Lid for the camera head of an indoor robot; it comes off whenever the cameras are serviced. Coordinates (x, z) start at the tilt axis, x forward.

Below: the housing's rim, 3 mm wide and 124 mm across its outside, in a plane through (−140, 189) and (85, 211). Foam tape, 2 × 1.5 mm, lies on it and should end up 1 mm thick. The housing's rear wall leans back, along the line from (−166, 102) to (−197, 215), and the lid should carry it on.
In front: a bezel whose edge stands at x 87.2, its top at z 250, with sides leaning in 13 degrees above the rim.
Inside: the thermal camera, 50 mm wide, up to z 227 from x 48 forward.
Bonded in later: an ABS hook, 50 mm wide, under the front of the roof, and two ABS tabs at the rear.

Nothing may reach behind x −200. It gets knocks and dust. Yearly need: 150.

The hook and tabs are ABS, so an ABS lid can be joined to them with solvent cement and needs no screws through its roof. It is vacuum formed from 5 mm sheet, which suits 150 a year. The sheet thins as it stretches: the lid's skin is about 1.6 times its footprint, so 5 mm leaves a wall of about 3 mm on average, where 3 mm sheet would leave only 1.9 mm.

The shape continues its neighbours. The sides lean in 13 degrees to match the bezel, and the roof falls from z 249 at the front to z 215 at the tail, well above the thermal camera. Edges have an 8 mm outer radius.

The rear wall leans outward, so the lid would lock on a tool that draws square to the rim. The front is open, though, so the whole shape can be tipped on the tool until the rear draws.

Rim and front edge are routed afterwards in a nest. The rim is cut parallel to the housing's, 1 mm above it, which squeezes the tape by a third. The front edge ends at x 87, just short of the bezel.

The part in OpenSCAD (millimetres):

```openscad
// Camera lid.

$fn = 96;

X = [1, 0, 0];
Y = [0, 1, 0];
Z = [0, 0, 1];
LEAN = 1;  // of the walls that look upright

CAM_HALF = 62;
CAM_FLOOR_Z = 102;
CAM_WALL = 3;
CAM_R = 8;
CAM_HEEL_X = -166;  // rear face: bottom and top; top edge at the bezel
CAM_TAIL = [-197, 215];
CAM_NECK = [87, 249];
CAM_SEAM = [[-140, 189], [85, 211]];  // the lid's seam; its sides lean in
CAM_LEAN = 13;
BEZEL_BROW = [161, 256];
LID_GAP = 1;

CAM_MIDDLE = [0, 0, CAM_FLOOR_Z + 50];

function unit(v) = v / norm(v);

// The plane through three points, as a point and a normal.
function facet(a, b, c) = [a, unit(cross(b - a, c - a))];

// The plane through two points that runs along an axis.
function ramp(a, b, along) = facet(a, b, a + along);

function level(z) = [[0, 0, z], Z];

// The normal that points away from the middle of the head.
function outward(plane) =
    plane[1] * (plane[0] - CAM_MIDDLE) > 0 ? plane[1] : -plane[1];

// The point that lies `depth` under each of three planes.
function corner(p, q, r, depth) =
    let (
        a = outward(p), b = outward(q), c = outward(r),
        da = a * p[0] - depth,
        db = b * q[0] - depth,
        dc = c * r[0] - depth
    )
    (da * cross(b, c) + db * cross(c, a) + dc * cross(a, b)) / (a * cross(b, c));

s0 = CAM_SEAM[0];
s1 = CAM_SEAM[1];

// The head's side, which leans in a little below the seam.
camera_side = facet(
    [s1[0], CAM_HALF, s1[1]],
    [s0[0], CAM_HALF, s0[1]],
    [s1[0], CAM_HALF - s1[1] * tan(LEAN), 0]
);
lid_side = facet(
    [s0[0], CAM_HALF, s0[1] + 2],
    [s1[0], CAM_HALF, s1[1] + 2],
    [s1[0], CAM_HALF - 30 * tan(CAM_LEAN), s1[1] + 32]
);
bottom = level(CAM_FLOOR_Z);
top = ramp([CAM_TAIL[0], 0, CAM_TAIL[1]], [CAM_NECK[0], 0, CAM_NECK[1]], Y);
rear = ramp([CAM_HEEL_X, 0, CAM_FLOOR_Z], [CAM_TAIL[0], 0, CAM_TAIL[1]], Y);
front = [X * (BEZEL_BROW[0] + 40), X];  // runs on beyond the bezel

// Centres of the rounded corners on the +y side.
camera_corners = [
    for (end = [rear, front])
        for (pair = [[bottom, camera_side], [camera_side, lid_side], [lid_side, top]])
            corner(end, pair[0], pair[1], CAM_R)
];

// The head's skin, or what lies `inset` under it.
module camera_body(inset = 0) {
    hull()
        for (side = [0, 1])
            mirror([0, side, 0])
                for (p = camera_corners)
                    translate(p)
                        sphere(r = CAM_R - inset);
}

function seam_z(x) = s0[1] + (x - s0[0]) * (s1[1] - s0[1]) / (s1[0] - s0[0]);

// All that lies above the seam, from behind the tail to the bezel.
module above_seam(lift) {
    rotate([90, 0, 0])
        linear_extrude(height = 2 * 99, center = true)
            polygon([
                [-300, seam_z(-300) + lift],
                [CAM_NECK[0], seam_z(CAM_NECK[0]) + lift],
                [CAM_NECK[0], 400],
                [-300, 400]
            ]);
}

module lid() {
    difference() {
        intersection() {
            camera_body();
            above_seam(LID_GAP);
        }
        camera_body(CAM_WALL);
    }
}

lid();
```
